A plate in a 40 x 20 mm servo holds the motor and the gears. Datum: its top face, z = 0, at the middle of the plan.

- Output axis, x = -9.7: carry a 6 x 10 x 2.5 mm bearing by its inner ring, underside at z = 3.1, with 420 N sideways when the output is driven against its stop. A 3 mm sensor shaft rises through it; the sensor's 5 mm bush fills z = -2 to 1. The sensor's ears are screwed on at z = -5.5, 7.3 mm either side of the axis along x.
- Gear pins, 2 mm: x = 1.55, in a 4.2 mm bush, and x = 10.7. The gear on the second starts at z = 4.7; its bell, 8.4 mm wide inside, hangs down to z = 1.5.
- Motor at x = 9.8, face at z = -2.5, 6 mm boss, screws at y = ±5.5. Its 3.8 mm pinion reaches z = 1.5 and drives a 13.9 mm wheel centred on x = 1.55.
- A 1.5 mm pin, 6.35 mm from the output axis, hangs from the output gear's underside at z = 3.1 down to z = 0.3. It must stop 98 degrees either side of -x, at 240 N.
- A case with 1.1 mm walls sits below; the cover above must repeat the gear centres without adjustment. Their 2 mm screws pass through the plate: four at x = ±17.5, y = ±7.5, and two at x = -3.55, y = ±8.
- 20,000 a year.

One piece has to place a motor, a sensor and three gear axes, so I mould it in glass-filled nylon and then mill the seats in one set-up, from 0.15 mm of stock. Two dowel holes cut in that set-up pass the gear centres on to the cover.

The bearing sits on a hollow post. It is loaded most at the stop: the pin's 240 N acts 2.75 mm below the bearing's middle, and the upper bearing sits 7.7 mm above it, so 326 N arrives here. The gear teeth add 59 N in line and 161 N across, which makes about 420 N. The post's weakest section is at the deck's top, where the sensor's bush thins it: 420 N x 4.35 mm over about 31 mm³ is 59 MPa, without the help of the ribs that join its foot. Damp glass-filled nylon breaks at about 110 MPa at room temperature, so the post holds, with less in hand when it is hot.

The pin at x = 10.7 stands almost over the motor pinion. A hood 6.8 mm across covers the pinion, fits inside the bell and holds the pin over 1.85 mm. Its side is hollowed to a 7.2 mm radius about x = 1.55, which clears the 13.9 mm wheel.

Two ribs, 2.9 mm high, stop the pin. Each has a cradle in its side, so the 240 N bears on a curved face instead of an edge. Lips 1 mm high locate the case below and close the seam above.

The part in build123d (millimetres):

```python
"""Gear deck."""

import functools
import math
from collections import namedtuple
from build123d import *

length, width, corner_r = 40, 20, 1.5
deck_t = 2
wall_draft, core_draft = 1, 0.6
case_screws = [(x, y) for x in (-17.5, 17.5) for y in (-7.5, 7.5)]
top_screw_x, top_screw_y = -3.55, 8
top_screws = [(top_screw_x, -top_screw_y), (top_screw_x, top_screw_y)]
screw_hole = 2.3
dowels = [(-15.2, 8.5), (15.2, -8.5)]
dowel_d = 1.5
dowel_depth = 1.5
Teeth = namedtuple("Teeth", "module count shift pressure_angle thinning")
motor_teeth, wheel1_teeth = Teeth(0.3, 10, 0.3, 20, 0.02), Teeth(0.3, 45, -0.3, 20, 0.04)
pinion2_teeth, wheel3_teeth = Teeth(0.3, 12, 0.1, 25, 0.03), Teeth(0.3, 49, -0.1, 25, 0.01)
pinion3_teeth, output_teeth = Teeth(0.3, 21, 0, 20, 0.015), Teeth(0.3, 54, 0, 20, 0.025)
output_x = -9.7
middle_x = output_x + output_teeth.module * (output_teeth.count + pinion3_teeth.count) / 2
rear_x = middle_x + wheel3_teeth.module * (wheel3_teeth.count + pinion2_teeth.count) / 2
motor_x = middle_x + wheel1_teeth.module * (wheel1_teeth.count + motor_teeth.count) / 2
overtravel = 8
pin_d = 2
snug_play = 0.005
snug_bore = pin_d + snug_play
gear1_z = 0.3
washer_t = 0.2
washer_play = 0.05
lead_in = 0.2
bush_d = 4.2
middle_bush_len = 1.6
deck_bush_z = gear1_z - washer_play - washer_t
middle_pin_z = deck_bush_z - middle_bush_len
rear_pin_z = 2.55
output_z = 3.1
bearing_d = 6
bearing_w = 2.5
seat_play = 0.005
seat_d = bearing_d - seat_play
stop_r = 6.35
stop_pin_d = 1.5
output_room_d = 17.6
gear_room_w = 16.6
bush_boss_d = 5.8
wheel3_room_d = 16.15
seat_stock = 0.15  # a side, on the seats of cover and deck that are milled after moulding
pillar_len, pillar_y = 4.4, 7.4  # the cover's wall is thickened round the two top screws, and the lips leave room for it
lip_t, lip_h, lip_play = 0.8, 1, 0.1
post_foot_d, post_bore = 7.2, 3.4
stop_rib_t, stop_rib_h, stop_rib_play, cradle_depth, cradle_play = 3.5, 2.9, 0.3, 0.65, 0.02
hood_d, hood_h, hood_clear_r, hood_lean, pinion_room_d, pinion_room_h = 6.8, 4.6, 7.2, 3, 4.3, 1.8
thrust_d, thrust_h = 3.2, 0.25
motor_pad, motor_screw_y, motor_screw_seat = 0.5, 5.5, -1.2
pot_screw_x, pot_boss_d, pot_boss_h, pot_pilot, pot_pilot_depth = 7.3, 3.4, 3.5, 1.35, 4.8
deck_seats = [(middle_x, 0, bush_d, middle_pin_z), (rear_x, 0, snug_bore, rear_pin_z), *[(x, y, dowel_d, -dowel_depth) for x, y in dowels]]  # x, y, diameter and floor
case_wall = 1.1
port_d = 3.8
sink_d = 3.5
motor_d = 17
motor_boss_d = 6
motor_boss_h = 1.2
pot_bush_d = 5
pot_bush_h = 3
UP = (Align.CENTER, Align.CENTER, Align.MIN)
DOWN = (Align.CENTER, Align.CENTER, Align.MAX)


def gear_room(inset=0):
    """Plan of the room round the gears."""
    with BuildSketch() as room:
        SlotCenterPoint(((output_x + rear_x) / 2, 0), (rear_x, 0), gear_room_w - 2 * inset)
        with Locations((top_screw_x, -width / 2), (top_screw_x, width / 2)):
            Rectangle(pillar_len + 2 * inset, width - 2 * (pillar_y - inset), mode=Mode.SUBTRACT)
        with Locations((output_x, 0)):
            Circle(output_room_d / 2 - inset)
        with Locations((middle_x, 0)):
            Circle(wheel3_room_d / 2 - inset)
    return room.sketch


def top_edges(part):
    return part.faces().filter_by(Plane.XY).sort_by(Axis.Z)[-1].outer_wire().edges()


def above(z):
    return Plane.XY.offset(z)


@functools.cache
def deck_moulding():
    """The gear deck as it leaves the mould, before its post and seats are milled."""
    with BuildPart() as deck:
        with BuildSketch(above(-deck_t)):
            RectangleRounded(length, width, corner_r)
        extrude(amount=deck_t, taper=wall_draft)
        # Lips that close the seam of the top cover and locate the case
        with BuildSketch():
            add(gear_room(lip_play))
            add(gear_room(lip_play + lip_t), mode=Mode.SUBTRACT)
            with Locations(top_screws):
                Rectangle(pillar_len + 3 * lip_t, 2 * port_d, mode=Mode.SUBTRACT)
        extrude(amount=lip_h, taper=wall_draft)
        with BuildSketch(above(-deck_t)):
            inner_l, inner_w = length - 2 * (case_wall + lip_play), width - 2 * (case_wall + lip_play)
            Rectangle(inner_l, inner_w)
            Rectangle(inner_l - 2 * lip_t, inner_w - 2 * lip_t, mode=Mode.SUBTRACT)
            with Locations(*case_screws, *top_screws):
                Rectangle(port_d + 1, port_d + 1, mode=Mode.SUBTRACT)
            with Locations((motor_x, 0)):
                Circle(motor_d / 2 + 2, mode=Mode.SUBTRACT)
        extrude(amount=-lip_h, taper=wall_draft)
        # Motor pad and potentiometer bosses
        with BuildSketch(above(-deck_t)):
            with Locations((motor_x, 0)):
                Circle(motor_d / 2 - 0.5)
            with Locations((middle_x, 0)):
                Circle(bush_boss_d / 2)
        extrude(amount=-motor_pad)
        pot_screws = [(output_x + side * pot_screw_x, 0) for side in (-1, 1)]
        with BuildSketch(above(-deck_t)):
            with Locations(pot_screws):
                Circle(pot_boss_d / 2)
        extrude(amount=-pot_boss_h, taper=wall_draft)
        # Post of the lower bearing, and the two ribs whose cradles stop the output's pin
        with Locations((output_x, 0)):
            Cone(post_foot_d / 2 + 0.1, post_foot_d / 2, output_z + seat_stock, align=UP)
            Cylinder(seat_d / 2 + seat_stock, output_z + bearing_w, align=UP)
        chamfer(top_edges(deck), 0.3 + seat_stock)
        stop_x = output_x + stop_r * math.sin(math.radians(overtravel))
        with BuildSketch():
            with Locations((stop_x + stop_pin_d / 2 - cradle_depth, 0)):
                Rectangle(stop_rib_t, output_room_d, align=(Align.MIN, Align.CENTER))
            with Locations((output_x, 0)):
                Circle(output_room_d / 2 - stop_rib_play, mode=Mode.INTERSECT)
            with Locations((middle_x, 0)):
                Circle(hood_clear_r + stop_rib_play, mode=Mode.SUBTRACT)
            with Locations([(stop_x - cradle_play, side * stop_r * math.cos(math.radians(overtravel))) for side in (-1, 1)]):
                Circle(stop_pin_d / 2 + cradle_play, mode=Mode.SUBTRACT)
        extrude(amount=stop_rib_h, taper=core_draft)
        # Hood over the motor pinion, hollowed on the side of the first wheel
        with BuildPart(mode=Mode.PRIVATE) as hood:
            with Locations((rear_x, 0)):
                Cone(hood_d / 2, hood_d / 2 - 0.1, hood_h - thrust_h, align=UP)
                Cylinder(thrust_d / 2, hood_h + seat_stock, align=UP)
            with Locations((middle_x, 0)):
                Cone(hood_clear_r, hood_clear_r + 2 * hood_h * math.tan(math.radians(hood_lean)), 2 * hood_h, align=UP, mode=Mode.SUBTRACT)
        add(hood.part)
        # Rooms and holes
        underside = -deck_t - motor_pad
        with Locations((motor_x, 0, underside)):
            Cylinder(motor_boss_d / 2 + 0.025, motor_boss_h + 0.2, align=UP, mode=Mode.SUBTRACT)
            Cone(pinion_room_d / 2 + 0.1, pinion_room_d / 2, pinion_room_h - underside, align=UP, mode=Mode.SUBTRACT)
        with Locations((output_x, 0, -deck_t)):
            Cone(pot_bush_d / 2 + 0.06, pot_bush_d / 2 + 0.025, pot_bush_h + 0.2, align=UP, mode=Mode.SUBTRACT)
            Cone(post_bore / 2 + 0.1, post_bore / 2, deck_t + output_z + bearing_w, align=UP, mode=Mode.SUBTRACT)
        for x, y, diameter, floor in deck_seats[:2]:
            with Locations((x, y, floor + seat_stock)):
                Cylinder(diameter / 2 - seat_stock, hood_h, align=UP, mode=Mode.SUBTRACT)
        with Locations((rear_x, 0, hood_h + seat_stock)):
            Cone(snug_bore / 2 - seat_stock, snug_bore / 2 + lead_in + seat_stock, lead_in + 2 * seat_stock, align=DOWN, mode=Mode.SUBTRACT)
        with Locations([(motor_x, side * motor_screw_y, motor_screw_seat) for side in (-1, 1)]):
            Cylinder(sink_d / 2, -motor_screw_seat, align=UP, mode=Mode.SUBTRACT)
            Cylinder(0.9, deck_t, align=DOWN, mode=Mode.SUBTRACT)
        with Locations([(x, y, -deck_t - pot_boss_h) for x, y in pot_screws]):
            Cylinder(pot_pilot / 2, pot_pilot_depth, align=UP, mode=Mode.SUBTRACT)
        with Locations(*case_screws, *top_screws):
            Cylinder(screw_hole / 2, deck_t, align=DOWN, mode=Mode.SUBTRACT)
    return deck.part


with BuildPart() as deck:
    add(deck_moulding())
    # The bearing's post and shoulder, the hood's thrust face, and the seats of bush, rear pin and dowels
    with BuildSketch(above(output_z)):
        with Locations((output_x, 0)):
            Circle(post_foot_d / 2 + 1)
            Circle(seat_d / 2, mode=Mode.SUBTRACT)
    extrude(amount=bearing_w, mode=Mode.SUBTRACT)
    with Locations((rear_x, 0, hood_h)):
        Cylinder(thrust_d, seat_stock, align=UP, mode=Mode.SUBTRACT)
    for x, y, diameter, floor in deck_seats:
        with Locations((x, y, floor)):
            Cylinder(diameter / 2, hood_h, align=UP, mode=Mode.SUBTRACT)

result = deck.part
```
